- Closes the gap between a clear finger guard and the end wall of a busbar chamber, so that a 12 mm finger can't pass with the door open.
- Datum: the end wall's inner face, at mid-height, in the plane of the guard's rear face.
- The guard is 320 high; its edge stands 33.4 from the end wall. It is drawn straight out to the front and must stay free to do so.
- Room: 332 high between the ledges above and below. A hinge bracket stands 7 in front of the datum plane; behind it the wall is clear for 40.
- At the guard's corners live metal is about 95 away, so larger openings are allowed there.
- It bears only the push of a finger. Indoors, -5 to 40 °C.
- Two per chamber, one at each end: 2,000 a year.

The gap of 33.4 has to come below 12, without anything in front of the guard that would trap it. So the ledge is a plain angle whose front face lies level with the guard's rear face. Its leg reaches 22 in from the end wall and leaves 11.4.

A flange of 12 runs back along the wall and takes the spot welds. Since only a finger pushes on it, 1 mm DC01 is enough, laser cut and folded once. It is powder coated together with the body.

The ledge is 284 long, which stops 24 short of the ledges above and below. The openings left there are larger than a finger and rely on the 95 mm to live metal. The leg's two free corners are rounded to 3, because hands work beside them.

It is the same above and below its middle, so one part turned over fits the other end.

CAD program (CadQuery, mm):

```python
"""End ledge. An angle inside an end wall, level with the shrouds' rear faces; its heel is the z axis."""

import cadquery as cq

THIN = 1  # sheet thickness
END_LEDGE_LENGTH, END_LEDGE, END_LEDGE_FLANGE = 284, 22, 12  # closes the gap between the shroud and each end wall
SHROUD_CORNER = 3

END_LEDGE_SECTION = [
    (0, END_LEDGE),
    (0, 0),
    (END_LEDGE_FLANGE, 0),
    (END_LEDGE_FLANGE, THIN),
    (THIN, THIN),
    (THIN, END_LEDGE),
]

ledge = (
    cq.Workplane("XY")
    .workplane(offset=-END_LEDGE_LENGTH / 2)
    .polyline(END_LEDGE_SECTION)
    .close()
    .extrude(END_LEDGE_LENGTH)
)

# the bend, inside and outside
ledge = ledge.edges(cq.selectors.NearestToPointSelector((THIN, THIN, 0))).fillet(THIN)
ledge = ledge.edges(cq.selectors.NearestToPointSelector((0, 0, 0))).fillet(2 * THIN)

ledge = ledge.edges("|X").edges(">Y").fillet(SHROUD_CORNER)

result = ledge
```
